- The cutting blade of a robotic lawn mower that trims a little grass every day and leaves the clippings.
- Cutting circle: 250 mm.
- Hub: a flat seat 43 mm across, with an 18 mm spigot in its centre and four M5 threads on a 30 mm circle, evenly spaced. Screws come from below.
- Drive: up to 4,000 rpm, either way round; peak torque 0.35 N m from a 100 W motor.
- A guard wall stands at radius 135 mm and ends 5 mm below the blade.
- It hits twigs, fir cones and now and then a stone. It may bend, but must not throw splinters.
- Wet grass and sap, with no care between workshop visits. The operator changes it with a hand key and wants long intervals.
- 4,000 a year for new mowers.

Long intervals and no splinters pull against each other: a very hard edge lasts, but chips. I take stainless 420 and harden it to 46 HRC, which still holds an edge but is tough. It also resists sap and rain.

The blade is a flat four-armed star, cut by laser from 1.9 mm sheet. All eight edges are ground at 30° over their outer 68 mm, leaving a 0.2 mm land. Since both edges of each arm are sharp, the motor can reverse its direction and use the second set.

Each arm tapers from 59 mm at the root to 16 mm at the tip, which puts the metal where the bending is. At 4,000 rpm an arm of 50 g, centred at 67 mm, pulls with about 590 N, or 5 MPa over its root. Corners between the arms are rounded to 10 mm so that a stone's blow doesn't start a crack there.

An 18.1 mm bore centres the blade on the spigot. The screw holes are 5.5 mm, so the screws only clamp.

The part in CadQuery (millimetres):

```python
"""Star blade."""

import math
import cadquery as cq

DRAFT = 1
BLADE_SCREW_D = 5
BLADE_D, BLADE_T, BLADE_TIP, BLADE_WAIST, BLADE_BOLTS, BLADE_BORE = 250, 1.9, 16, 42, 30, 18
BLADE_EDGE, BLADE_BEVEL, BLADE_LAND, BLADE_ROOT = 68, 30, 0.2, 10


def lean(height, degrees=DRAFT):
    return height * math.tan(math.radians(degrees))


def polar(r, angles):
    return [(r * math.cos(math.radians(a)), r * math.sin(math.radians(a))) for a in angles]


def motor_bolts(circle):
    return polar(circle / 2, range(45, 360, 90))


def spin(p, degrees):
    c, s = math.cos(math.radians(degrees)), math.sin(math.radians(degrees))
    return (p[0] * c - p[1] * s, p[0] * s + p[1] * c)


def blade_edges():
    """The eight cutting edges, each from its start to its end with the metal on the left."""
    reach = math.sqrt((BLADE_D / 2) ** 2 - (BLADE_TIP / 2) ** 2)
    waist = BLADE_WAIST * math.sqrt(0.5)
    return [[spin(p, a) for p in edge] for a in range(0, 360, 90)
            for edge in (((waist, -waist), (reach, -BLADE_TIP / 2)), ((reach, BLADE_TIP / 2), (waist, waist)))]


def ground_edges(short=0.0):
    """The outer part of each edge, which is bevelled, drawn on past the tip."""
    edges = []
    for n, (a, b) in enumerate(blade_edges()):
        root, tip = (cq.Vector(*p) for p in ((a, b) if n % 2 == 0 else (b, a)))
        way = (tip - root).normalized()
        ends = [(tip + way * k).toTuple()[:2] for k in (short - BLADE_EDGE, 10)]
        edges.append(ends if n % 2 == 0 else ends[::-1])
    return edges


ground = True

run = (BLADE_T + 0.1) / lean(1, BLADE_BEVEL)
star = [p for k, edge in enumerate(blade_edges()) for p in (edge if k % 2 == 0 else edge[:1])]
blade = (
    cq.Workplane("XY")
    .polyline(star).close()
    .extrude(BLADE_T)
    .edges("|Z")
    .edges(cq.selectors.BoxSelector((-BLADE_WAIST, -BLADE_WAIST, -1), (BLADE_WAIST, BLADE_WAIST, BLADE_T + 1)))
    .fillet(BLADE_ROOT)
    .faces(">Z").workplane(origin=(0, 0, BLADE_T))
    .hole(BLADE_BORE + 0.1)
    .pushPoints(motor_bolts(BLADE_BOLTS))
    .hole(BLADE_SCREW_D + 0.5)
)
for a, b in ground_edges() if ground else ():
    way = cq.Vector(*b) - cq.Vector(*a)
    inward = cq.Vector(-way.y, way.x, 0)
    wedge = (
        cq.Workplane(cq.Plane(origin=(*a, 0), xDir=inward, normal=way))
        .polyline([(0, BLADE_LAND), (run, BLADE_T + 0.1 + BLADE_LAND), (-1, BLADE_T + 0.1 + BLADE_LAND), (-1, BLADE_LAND)])
        .close()
        .extrude(way.Length)
    )
    blade = blade.cut(wedge)

result = blade
```
